Side plate for a bench-top tool rack beside a robot. There are two racks to a station and two plates to a rack, so 2000 a year.

The plate stands between two 80 mm wide bars whose facing sides are 230 mm apart. Measure from its centre, x across the bars and y upward. The bars have holes for M6 x 20 screws at x = ±25, 7.5 mm in from their ends; 10 mm of each screw reaches the plate. A square post runs up the edge that faces the robot, with M6 screws at y = ±90 that also enter by 10 mm. Corner brackets with 6 mm walls are screwed to the inner face, M6 x 20, at x = ±15 and y = ±75.

Three parked tools, their holders and the top bar load each plate with about 75 N downward and 6 N m tipping toward the robot. Dry workshop with grinding dust.

A plain plate does this job: 80 x 230 mm, milled from 15 mm 6061 plate. The thickness comes from the bars' screws, which lie 7.5 mm from their ends and so in the middle of the edge, with 4.5 mm of metal on each side of the M6 thread.

All threads in the edges are 12 mm deep for screws that enter by 10 mm. The four bracket threads go through the full 15 mm.

Two upright slots, 104 x 18 mm, take out about 146 g. They end 52 mm from the centre, clear of the bracket threads at 75 mm and the post threads at 90 mm. Webs of 13, 18 and 13 mm remain. The tipping moment gives about 0.5 MPa there, so the slots cost nothing that matters.

The part in CadQuery (millimetres):

```python
"""Upright."""

import math
import cadquery as cq

PITCH = {2: 0.4, 2.5: 0.45, 3: 0.5, 4: 0.7, 5: 0.8, 6: 1, 8: 1.25}
RACK_HEIGHT = 270
RACK_WIDTH = 80
RACK_BAR = 20
UPRIGHT = 15
UPRIGHT_SLOT = (104, 18)
SLOT_PITCH = 36
POST_SCREWS = (-90, 90)
GUSSET_SCREWS = (15, 40)
UPRIGHT_SCREWS = 50


def tapped(d, depth):
    """A blind tapped hole along -y, with its mouth 0.01 above the origin."""
    lead = PITCH[d]
    pilot = round((d - lead) * 20) / 20
    end = 0.01 - depth - 2 * lead
    return (
        cq.Workplane("XY")
        .polyline([
            (0, 0.01),
            (d / 2, 0.01),
            (d / 2, -depth),
            (pilot / 2, -depth),
            (pilot / 2, end),
            (0, end - pilot / 2 * math.tan(math.radians(20))),
        ])
        .close()
        .revolve(360, (0, 0, 0), (0, 1, 0))
    )


UPRIGHT_HEIGHT = RACK_HEIGHT - 2 * RACK_BAR

result = (
    cq.Workplane("XY")
    .rect(RACK_WIDTH, UPRIGHT_HEIGHT)
    .extrude(UPRIGHT)
    .faces(">Z")
    .workplane(origin=(0, 0, 0))
    .rarray(SLOT_PITCH, 1, 2, 1)
    .slot2D(*UPRIGHT_SLOT, angle=90)
    .cutThruAll()
    .faces(">Z")
    .workplane(origin=(0, 0, 0))
    .rarray(2 * GUSSET_SCREWS[0], UPRIGHT_HEIGHT - 2 * GUSSET_SCREWS[1], 2, 2)
    .hole(6)
)

# the screws in the edges: top, bottom and left
hole = tapped(6, 12)
for x in (-UPRIGHT_SCREWS / 2, UPRIGHT_SCREWS / 2):
    result = result.cut(hole.translate((x, UPRIGHT_HEIGHT / 2, UPRIGHT / 2)))
    result = result.cut(
        hole.rotate((0, 0, 0), (0, 0, 1), 180).translate((x, -UPRIGHT_HEIGHT / 2, UPRIGHT / 2))
    )
for y in POST_SCREWS:
    result = result.cut(
        hole.rotate((0, 0, 0), (0, 0, 1), 90).translate((-RACK_WIDTH / 2, y, UPRIGHT / 2))
    )
```
